- Pushes oil in one stage of a dispense pump, 16.3 mL a stroke.
- Datum: centre of the crown, z up.
- Cylinder: bore Ø36, 28 mm between stops; stroke 16 mm.
- It carries a U-seal 36 x 30 x 4 over a wear ring 36 x 33 x 3.
- A bush of Ø28 bore guides it below the lower stop.
- A ball nut's flange bears on its end at z -34, with two M3 screws on Ø21. The nut's body reaches up Ø14 x 12, and the Ø8 ball screw up to 28.5 mm above that end.
- A fixed bronze shoe, 6 x 6 x 2.8 with R1.5 corners, stops it from turning. The shoe lies 10.65 to 13.45 mm from the axis, a quarter turn from the M3 screws; its middle travels from z -16 to -32.
- Thrust 880 N, torque 0.33 N m at most; greased.
- 600 a year.

The stops fix the head: 28 mm of bore less a 16 mm stroke leaves 12. It is Ø35.7, 0.15 mm clear of the bore all round, so the wear ring guides it and the metal doesn't rub. Seal and ring grooves fit into those 12 mm with a 1.1 mm land between them.

The rod, Ø27.94, runs in the bush and is hollow, because the ball screw moves up inside it. A Ø9 hole 29 mm deep leaves 0.5 mm over the screw's end. A Ø2 breather lets air in and out of that room as the screw moves.

The nut's body centres in a Ø14 seat, and its flange pushes on the rod's end face, so the two M3 screws don't carry the delivery thrust.

The shoe's slot is 6.1 mm wide and 21.5 long. At the lower stop the shoe's edge is 21 mm from the rod's end, so it never strikes the slot's end. It takes 330 / 12 = 27.5 N.

Turned from 303: rod, head, grooves and nut seat in one chucking, then slot and holes are milled.

The model, in build123d:

```python
"""Piston. z = 0 is the crown."""

from build123d import *

M3 = (3, 0.5)
M3_TAP = 7
FIT = 0.06  # play of the rod in its bush
POINT = 0.3  # length of a 118 degree drill's point, in diameters
BORE, STROKE = 36, 16
PISTON_D, PISTON_H, ROD_D, ROD_L = BORE - 0.3, 12, 28, 22
U_SEAL_ROOT = 30
U_SEAL_W = 4.5
U_SEAL_DOWN = 2
WEAR_ROOT, WEAR_W, WEAR_DOWN = 33, 3, 7.6
SHOE_W = 6
SHOE_R = 1.5
SLOT_W, SLOT_L, SLOT_DEPTH = SHOE_W + 0.1, ROD_L - 0.5, 3.5
BREATHER_D = 2  # vents the ball screw's room
SCREW_D = 8
NUT_D = 14
NUT_L = 16
NUT_FLANGE_T = 4
NUT_SCREWS = 21
NUT_ROOM_L = NUT_L - NUT_FLANGE_T + 0.5
SCREW_ROOM_D, SCREW_ROOM_L = SCREW_D + 1, NUT_ROOM_L + STROKE + 0.5
BASE = (Align.CENTER, Align.CENTER, Align.MIN)
TOP = (Align.CENTER, Align.CENTER, Align.MAX)
FLIP = Rot(180, 0, 0)


def lift(z):
    return Pos(0, 0, z)


def turn(angle):
    return Rot(0, 0, angle)


def outward(angle, rise=0):
    """Points z away from the upright axis: so many degrees round from +x, and so many above level."""
    return turn(angle) * Rot(0, 90 - rise, 0)


def circle(d, count, start=0):
    return PolarLocations(d / 2, count, start).local_locations


NUT_SCREW_PLACES = circle(NUT_SCREWS, 2)
BREATHER = lift(SLOT_L - SLOT_W / 2 - PISTON_H - ROD_L) * outward(-90)


def profile(*corners):
    """Half section of a round piece, from its (radius, z) corners; a third number rounds the corner."""
    with BuildSketch(Plane.XZ) as section:
        Polygon(*[corner[:2] for corner in corners], align=None)
        for r, z, *rounded in corners:
            if rounded:
                fillet(section.vertices().sort_by_distance((r, z))[0], *rounded)
    return section.sketch


def drilling(d, depth):
    """A blind hole down from z = 0, with the drill's point."""
    with BuildPart() as part:
        revolve(profile((0, 0), (d / 2, 0), (d / 2, -depth), (0, -depth - POINT * d)), Axis.Z)
    return part.part


def tapping(thread, depth):
    """A blind thread down from z = 0, drilled three pitches deeper."""
    d, pitch = thread
    with BuildPart() as part:
        Cylinder(d / 2, depth, align=TOP)
        add(drilling(d - pitch, depth + 3 * pitch))
    return part.part


r, rod, end = PISTON_D / 2, (ROD_D - FIT) / 2, -PISTON_H - ROD_L
grooves = [corner for root, down, w in ((U_SEAL_ROOT, U_SEAL_DOWN, U_SEAL_W), (WEAR_ROOT, WEAR_DOWN, WEAR_W))
           for corner in ((r, -down), (root / 2, -down), (root / 2, -down - w), (r, -down - w))]
with BuildPart() as part:
    revolve(profile((0, 0), (r - 0.5, 0), (r, -0.5), *grooves, (r, 0.4 - PISTON_H), (r - 0.4, -PISTON_H),
                    (rod, -PISTON_H), (rod, end + 0.5), (rod - 0.5, end), (0, end)), Axis.Z)
    with Locations(lift(end) * FLIP):
        Hole(NUT_D / 2, NUT_ROOM_L)
        add(drilling(SCREW_ROOM_D, SCREW_ROOM_L), mode=Mode.SUBTRACT)
        with Locations(*NUT_SCREW_PLACES):
            add(tapping(M3, M3_TAP), mode=Mode.SUBTRACT)
    with BuildSketch(Plane.XZ.offset(ROD_D / 2 - SLOT_DEPTH)):  # the guide shoe's slot
        with Locations((0, end)):
            RectangleRounded(SLOT_W, 2 * SLOT_L, SHOE_R)
    extrude(amount=SLOT_DEPTH, mode=Mode.SUBTRACT)
    with Locations(BREATHER):
        Cylinder(BREATHER_D / 2, ROD_D / 2, align=BASE, mode=Mode.SUBTRACT)

result = part.part
```
